- Holds a starter battery down in a machine that travels on ballast and by lorry.
- Battery: 175 wide, 278 long, 190 high, 18 kg. Its terminals stand on top, 115 from the middle of its length.
- A 15 high kerb round its foot stops it sideways. The kerb reaches 138 from the middle across the width, and has an M8 thread on each side at 119.5.
- Jolts: 2 g upward, 353 N.
- The battery must be changed with one spanner.
- 24 a year.

Only lift has to be resisted, so one hoop over the middle is enough, far from the terminals. It is bent from 40 × 3 flat bar in S235: four bends of 4 mm inside radius and two 9 mm holes.

The battery stands 175 above the kerb, and the top lies 172 above the underside of the feet. A top at 175 touches the battery but doesn't press on it, and a battery that is 1 lower hops by 1 at each jolt. With uprights 3 shorter the feet stand 3 clear of the kerb, and the screws are tightened until the battery sits fast. They stop before the feet reach the kerb, and are set with thread lock. With the jolt spread along the 184 between the uprights, it bends with 353 × 0.184 / 8 = 8.1 Nm, which is 135 MPa. Each foot takes half the jolt at its screw, 26 out from the upright: 177 × 0.026 = 4.6 Nm, which is 77 MPa. The uprights stand 4.5 off the battery's sides, so a slightly swollen case still comes out.

The feet end at 133.5, inside the kerb's edge, with 14 of bar beyond each hole's centre. Two M8 screws free the battery. The strap is zinc-plated.

CAD program (CadQuery, mm):

```python
"""Battery strap. y points up from the underside of the feet; z runs along the battery, from one edge of the strap."""

import cadquery as cq

CLEAR = {4: 4.5, 6: 6.6, 8: 9, 10: 11, 12: 13.5, 16: 17.5, 20: 22, 24: 25}
SKIN = 3
BATTERY_SIZE = (175, 278, 190)
STRAP_WIDTH = 40
STRAP_FOOT = 40
KERB_SIZE, STRAP_BEND = (276, 318, 15), 4
STRAP_GRIP = 3  # the feet stand this far clear of the kerb, so that the screws press the top on the battery
BOTH = (-1, 1)


def mirrored(*corners):
    """The corners of one half of a symmetric outline, followed by those of the other."""
    return (*corners, *((-x, y) for x, y in reversed(corners)))


STRAP_HALF = BATTERY_SIZE[0] / 2 + 6
STRAP_END = STRAP_HALF + STRAP_FOOT
STRAP_UNDERSIDE = BATTERY_SIZE[2] - KERB_SIZE[2] - STRAP_GRIP
STRAP_BOLT = STRAP_HALF + STRAP_FOOT - 14

outer = mirrored(
    (-STRAP_END, SKIN),
    (-STRAP_HALF - SKIN / 2, SKIN),
    (-STRAP_HALF - SKIN / 2, STRAP_UNDERSIDE + SKIN),
)
inner = mirrored(
    (-STRAP_END, 0),
    (-STRAP_HALF + SKIN / 2, 0),
    (-STRAP_HALF + SKIN / 2, STRAP_UNDERSIDE),
)

strap = cq.Workplane("XY").polyline([*outer, *reversed(inner)]).close().extrude(STRAP_WIDTH)

# inside of the bends, then outside
strap = strap.edges("|Z").edges("not(<X or >X)").edges("not(<Y or >Y)").fillet(STRAP_BEND)
strap = strap.edges("|Z").edges("not(<X or >X)").edges("<Y or >Y").fillet(STRAP_BEND + SKIN)

bolt_holes = (
    cq.Workplane("XZ", origin=(0, 0, STRAP_WIDTH / 2))
    .pushPoints([(side * STRAP_BOLT, 0) for side in BOTH])
    .circle(CLEAR[8] / 2)
    .extrude(-SKIN)
)

result = strap.cut(bolt_holes)
```
